Needed: the beam that carries one rotor of a 60 kg drone, and its leads inside. Distances are in mm from the inner end.

1. Clamps with 40.05 bores grip it at 0 to 60 (hinge), 280 to 332 (controller) and 387 to 477 (motor, flush with the outer end).
2. A 4 mm pin crosses it level at 13.
3. A lamp's plug, 36.5 in diameter and 14 long, enters the outer end. An M3 screw holds it from each side at 470.
4. Leads leave upward at 275 through a 20 mm opening.
5. A rubber buffer buttons into a 6 mm hole underneath at 267.
6. Loads: 284 N upward at 432, and 10.5 N m of motor torque about the upright axis. The rotor may rise 5 mm at most.
7. Wet, outdoors. Price matters more than the last grams.
8. 480 a year.

The clamps fix 40 mm outside and the lamp's plug needs more than 36.5 mm inside. A wall of 1.5 mm leaves 0.25 mm round the plug.

The worst bending is where the tube leaves the hinge clamp: 284 N × 372 mm / 1,683 mm³ = 63 MPa. The rotor rises 284 × 372³ / (3 × 71,700 × 33,666) = 2 mm. Beside the lead opening the nominal stress is about 45 MPa. Even three times that at the hole's edge stays far below the 500 MPa or so at which 7075-T6 yields. Carbon tube would be lighter, but price decides.

The tube is 477 mm long. Both ends are faced and chamfered 0.5 mm on the lathe, so they enter the close bores without scraping. Ordinary drawn tube can be 0.1 mm too thick for the 40.05 bores, so the outside must measure 39.95 to 40.03 mm after anodising: the tube is bought to that limit or ground to it. All holes are drilled in one jig, because the pin's hole sets how upright the motor stands. The 4 mm pin hole lies level, near the neutral axis, where it costs little strength. Anodising protects the surface.

CAD program (build123d, mm):

```python
"""Arm tube: z runs outward from the inner end, -x is up on the drone, and y is level."""

from collections import namedtuple
from build123d import *

ON_BASE = (Align.CENTER, Align.CENTER, Align.MIN)
ADD, CUT = Mode.ADD, Mode.SUBTRACT
OUT = (1, 0, 0)
IN = (-1, 0, 0)
RIGHT = (0, -1, 0)
BOTH = (-1, 1)
PITCH = {2.5: 0.45, 3: 0.5, 4: 0.7, 5: 0.8, 6: 1, 8: 1.25}
CLEAR = {2.5: 2.9, 3: 3.4, 4: 4.5, 5: 5.5, 6: 6.6, 8: 8.4}
Drilled = namedtuple("Drilled", "at along d depth thread sink reamed", defaults=(0, 0, False))  # thread: tapped length
ROTOR_R = 700
HINGE_R = 265
TUBE_D = 40
TUBE_WALL = 1.5
LEAD_IN = 0.5
CROSS_PIN, CROSS_PIN_X = (4, 45), 16  # a spring pin through collar and tube
COLLAR_LIP = 3
MOUNT_L = 90
LAMP_SCREW_X = 38
TUBE_LEN = ROTOR_R + MOUNT_L / 2 - HINGE_R - COLLAR_LIP
TUBE_PORT_X, TUBE_PORT_D, BUFFER_X = -157, 20, -165


def outline(points):
    """A face through (x, y) or (x, y, corner radius)."""
    with BuildSketch(mode=Mode.PRIVATE) as sketch:
        with BuildLine():
            Polyline(*[p[:2] for p in points], close=True)
        make_face()
        for x, y, r in (p for p in points if len(p) == 3):
            fillet(sketch.vertices().sort_by_distance((x, y, 0))[0], r)
    return sketch.sketch


def spun(points, mode=ADD):
    """An outline in radius and z, about the z axis."""
    revolve(Plane.XZ * outline(points), Axis.Z, mode=mode)


def rod(at, along, d, length, mode=ADD):
    with Locations(Plane(at, z_dir=along)):
        Cylinder(d / 2, length, align=ON_BASE, mode=mode)


def drill(holes):
    for hole in holes:
        back = Vector(hole.at) - Vector(hole.along)
        if hole.thread:
            rod(back, hole.along, hole.d, hole.thread + 1, CUT)
        rod(back, hole.along, hole.d - PITCH[hole.d] if hole.thread else hole.d, hole.depth + 1, CUT)
        if hole.sink:
            with Locations(Plane(hole.at, z_dir=hole.along)):
                Cone(hole.sink / 2, 0, hole.sink / 2, align=ON_BASE, mode=CUT)


def chamfered_tube(wall, length):
    r = TUBE_D / 2
    spun([(r - wall, 0), (r - LEAD_IN, 0), (r, LEAD_IN), (r, length - LEAD_IN), (r - LEAD_IN, length), (r - wall, length)])


TUBE_START = -ROTOR_R + HINGE_R + COLLAR_LIP
TUBE_HOLES = [Drilled((-TUBE_D / 2, 0, TUBE_PORT_X - TUBE_START), OUT, TUBE_PORT_D, 8), Drilled((TUBE_D / 2, 0, BUFFER_X - TUBE_START), IN, 6, 4),
              Drilled((0, TUBE_D / 2, CROSS_PIN_X - COLLAR_LIP), RIGHT, CROSS_PIN[0], TUBE_D),
              *[Drilled((0, s * TUBE_D / 2, LAMP_SCREW_X - TUBE_START), (0, -s, 0), CLEAR[3], 4) for s in BOTH]]

with BuildPart() as part:
    chamfered_tube(TUBE_WALL, TUBE_LEN)
    drill(TUBE_HOLES)

result = part.part
```
